In a laboratory plate sealer, a drawer runs on two ball rails. One of these parts on each side joins the rail's two fixed carriages to the frame's upright.

Datum: front end of the upright's top face; x rearward, z up.

- The upright is 8 mm thick, with M4 threads in its top face at x = 7 and 75, on its centre line. Its top is free for 138 mm.
- The front wall, fitted later, has a steel flange that passes the part's outer side up to x = 13, over the full height. It clears the upright's outer face by 0.2 mm.
- The carriages lie against the inner side, centred at x = 20 and 63, z = 10. Each is 22.5 mm long and has four M2 threads, at ±4 mm along and ±6 mm in height.
- The rails are fixed to the drawer, so their spacing varies slightly. The part must follow it by 0.5 mm either way before it is tightened.
- The press puts 75 N on each side, downward, at x = 56.
- Quantity: 2,000 a year, two per machine.

The load only has to pass down into the upright, so a plain bar does the job. I saw it from 20 × 8 mm aluminium, 82 mm long. But for a relief at the front end, the section needs no milling: 8 mm matches the upright, and 20 mm puts the carriages' centres at half height.

Two 5 mm holes run down through the height for the M4 screws. They give the 0.5 mm of float each way, so the rails set the block's place before the screws clamp it. Outward, though, a plain bar would get in the way of the front wall's flange after 0.2 mm, which is 0.3 mm short. So the front 14 mm of the block's outer face is milled back by 0.5 mm, and at full float it still clears the flange by 0.2 mm. The relief ends 1 mm behind the flange's edge, because the holes also let the block slip 0.5 mm forward. That is its only milling, and leaves 1 mm of wall outside the front hole. Elsewhere the holes leave 1.5 mm of wall each side. They lie at the carriages' outer ends, clear of the cross holes.

Eight 2.2 mm cross holes take the carriages' M2 screws from outside. They are plain holes, so the only threads are in the upright and the carriages. Both sides of the machine use the same block; because of the relief, it is turned upside down on the left.

The model, in build123d:

```python
"""Guide block. Carries two carriages and stands on an upright; its wide holes let the rails set its place across the frame.

Here x runs rearward, y up and z outward across the thickness, as on the machine's right side; on the left the block is turned upside down. The brief's datum, the front end of the upright's top face, is at x = 4, y = 157.5.
"""

from build123d import *

UP = (0, 0, 1)
BACK = (0, 1, 0)
UNDER = (Align.CENTER, Align.CENTER, Align.MAX)
CUT = Mode.SUBTRACT


def sides(*points):
    """The points, then their mirror images across the middle plane."""
    return [(s * x, *rest) for s in (1, -1) for x, *rest in points]


def corners(x, y, at=(0, 0)):
    return [(at[0] + u, at[1] + v) for u, v in sides((x, -y), (x, y))]


def facing(way, points):
    return [Location(Plane(p, z_dir=way)) for p in points]


def level(z, points, way=UP):
    return facing(way, [(x, y, z) for x, y in points])


def across(y, points, way=BACK):
    return facing(way, [(x, y, z) for x, z in points])


frame_t = 8
frame_from = 4
upright_z = 157.5
tray_z = 162.5
tray_t = 10
rail_z, carriage_ys = tray_z + tray_t / 2, (24, 67)
carriage_screws = [p for y in carriage_ys for p in corners(4, 6, (y, rail_z))]
block_to = 86
block_high = 20
block_ys = (11, 79)
block_hole = 5
carriage_hole = 2.2
relief_long, relief_deep = 14, 0.5  # lets the block float outward beside the front wall's flange
block_threads = across(upright_z, [(y, frame_t / 2) for y in block_ys])


def holes(d, places, deep=None):
    with Locations(*places):
        Hole(d / 2) if deep is None else Cylinder(d / 2, deep, align=UNDER, mode=CUT)


with BuildPart() as block:
    with Locations((frame_from, upright_z)):
        Box(block_to - frame_from, block_high, frame_t, align=Align.MIN)
    with Locations((frame_from, upright_z, frame_t - relief_deep)):
        Box(relief_long, block_high, relief_deep, align=Align.MIN, mode=CUT)
    holes(carriage_hole, level(0, carriage_screws))
    holes(block_hole, block_threads)

result = block.part
```
